Under the wafer stage of a mask aligner, two microscopes look up at the wafer's back. Their table slides ±10 mm on two miniature rails, and each rail needs a support that lifts it off the base plate. That makes two per machine, 80 a year.

Datum is the base plate's top face. The plate is 18 mm thick and can be reached from below. The rail's underside must lie 55 mm above the datum. The rails are 12 mm wide and 145 mm long, with screw holes every 25 mm, and run parallel, 170 mm apart. Their carriages are 27 mm wide and hang down to 3 mm above the rail's seat.

The table and all it carries weigh about 5 kg. The microscopes reach 235 mm forward from it and marks are aligned to 2 µm, so the support must not give sideways or let the rail twist. Room temperature is 18 to 26 °C.

What matters here is that the rail lies parallel to the base and stays there. I make each support one solid bar, 145 mm long like the rail, 55 mm high and 20 mm wide, so the rail is backed over its whole length.

It is milled from 6061 plate lying on its side. The rail's seat is then part of the outline, cut in the same set-up as the foot, which keeps the two parallel.

The width leaves 4 mm beside the rail and 7 mm of metal on each side of the M6 threads in the foot. Sideways, bending alone gives 3 x 69,000 x (145 x 20³ / 12) / 55³, about 120,000 N/mm, so a push of 10 N moves the seat by less than 0.1 µm.

Two M6 screws, 100 mm apart, come up through the base plate, where they are out of the carriages' way. Six M3 threads on top match the rail's holes. The bar is anodised black.

The model, in build123d:

```python
"""Riser. Its origin is the middle of the rail's seat, 55 mm above the base plate's top face; x runs along the rail and z points up."""

from collections import Counter
from copy import copy
from itertools import count
from build123d import *

RIGHT = (1, 0, 0)
BACK = (0, 1, 0)
UP = (0, 0, 1)
DOWN = (0, 0, -1)
CUT = Mode.SUBTRACT


def about(middle, size):
    return middle - size / 2, middle + size / 2


def seat(point, up=UP, across=None):
    """A place whose z points along up."""
    return Location(Plane(point, x_dir=across or (BACK if abs(up[0]) > 0.9 else RIGHT), z_dir=up))


def grid(xs, ys, zs):
    """All points with these coordinates; each is a number or several."""
    xs, ys, zs = (v if isinstance(v, (tuple, list)) else (v,) for v in (xs, ys, zs))
    return [(x, y, z) for x in xs for y in ys for z in zs]


def row(pitch, count, middle=0):
    return [middle + pitch * (k - (count - 1) / 2) for k in range(count)]


class Span:
    """The room that a piece or feature takes: from and to along x, y and z."""

    def __init__(self, x, y, z):
        self.x, self.y, self.z = (tuple(sorted(v)) for v in (x, y, z))
        (self.x0, self.x1), (self.y0, self.y1), (self.z0, self.z1) = self.x, self.y, self.z
        self.xm, self.ym, self.zm = (sum(v) / 2 for v in (x, y, z))
        self.size = (self.x1 - self.x0, self.y1 - self.y0, self.z1 - self.z0)
        self.place = Pos(self.xm, self.ym, self.z0)
        self.datum = Plane.XY.shift_origin((-self.xm, -self.ym, 0)).offset(-self.z0)


class Screws:
    """A pattern of like screws: points on the face that they enter, the way their heads look, how deep the heads are sunk, and the frames in which it repeats."""

    used = Counter()  # patterns of one name are numbered on

    def __init__(self, name, size, points, up=UP, sink=0, frames=(Pos(),)):
        self.name, self.size, self.sink, self.up, self.frames = name, size, sink, up, frames
        self.kind, thread = size.split(" M")
        self.d, self.length = map(float, thread.split("x"))
        self.seats = [seat(p, up) * Pos(0, 0, -sink) for p in points]
        self.first = self.used[name] + 1
        self.used[name] += len(points) * len(frames)

    def within(self, *frames):
        """The same pattern in other frames; with none, once, just as its points are given."""
        other = copy(self)
        other.frames = frames or (Pos(),)
        return other

    def places(self):
        return [frame * place for frame in self.frames for place in self.seats]

    def names(self, *frames):
        count = len(self.seats)
        return [f"{self.name}-{self.first + k * count + n}" for k in frames or range(len(self.frames)) for n in range(count)]


def rail_holes(rail, length):
    return grid(row(rail["pitch"], int((length - 12) // rail["pitch"]) + 1), 0, rail["high"])


PITCH = {2.5: 0.45, 3: 0.5, 4: 0.7, 5: 0.8, 6: 1, 8: 1.25, 10: 1.5, 12: 1.75}
RAIL_12 = dict(width=12, high=8, waist=10, pitch=25, hole=3.5, head=6, sink=4.5, top=13, gap=3, block=(34.7, 27), steel=21.7, holes=(15, 20), thread=3, deep=3.5)
DECK = 885
BASE_PLATE = Span((-265, 244), (-245, 422), (DECK - 18, DECK))
STAGE_RAIL = 145
RISER_H = 55
BOTTOM_Y = 235
RISERS = [Location((x, BOTTOM_Y, DECK + RISER_H), (0, 0, 90)) for x in about(0, 170)]
RISER_SCREWS = Screws("Post screw", "ISO4762 M6x25", grid(about(0, 100), 0, BASE_PLATE.z0 - DECK - RISER_H), DOWN, 7, RISERS)
TABLE_RAIL_SCREWS = Screws("Rail screw", "ISO4762 M3x10", rail_holes(RAIL_12, STAGE_RAIL), UP, RAIL_12["sink"], RISERS)


def block(span, radius=0, axis=Axis.Z, mode=Mode.ADD, edge=0):
    """A box, its edges along axis rounded, or all its edges broken."""
    with BuildPart() as box:
        with Locations((span.xm, span.ym, span.zm)):
            Box(*span.size)
        if radius:
            fillet(box.edges().filter_by(axis), radius)
        if edge:
            chamfer(box.edges(), edge)
    add(box.part, mode=mode)


def pad(width, depth, z, radius=0, mode=Mode.ADD):
    """A rectangle about the origin, from one height to another."""
    block(Span(about(0, width), about(0, depth), z), radius, mode=mode)


def turned(profile, mode=Mode.ADD):
    """A profile of (radius, z) or (radius, z, corner radius), revolved about z."""
    with BuildPart() as solid:
        with BuildSketch(Plane.XZ) as section:
            with BuildLine():
                Polyline(*[c[:2] for c in profile], close=True)
            make_face()
            for r, z, radius in (c for c in profile if len(c) > 2):
                fillet(section.vertices().sort_by_distance((r, z, 0))[0], radius)
        revolve(axis=Axis.Z)
    add(solid.part, mode=mode)


def tapped(d, reach, places):
    """Blind tapped holes for a screw that reaches so far: the thread runs 2 pitches further, and the core hole 2 more."""
    pitch = PITCH[d]
    thread, floor, core = -reach - 2 * pitch, -reach - 4 * pitch, round(d - pitch, 1) / 2
    with Locations(*places):
        turned([(0, floor), (core, floor), (core, thread), (d / 2, thread), (d / 2, 0), (0, 0)], CUT)


def tap(*patterns):
    for s in patterns:
        tapped(s.d, s.length, s.places())


with BuildPart() as riser:
    pad(STAGE_RAIL, 20, (-RISER_H, 0), 2)
    tap(RISER_SCREWS.within(), TABLE_RAIL_SCREWS.within())

result = riser.part
```
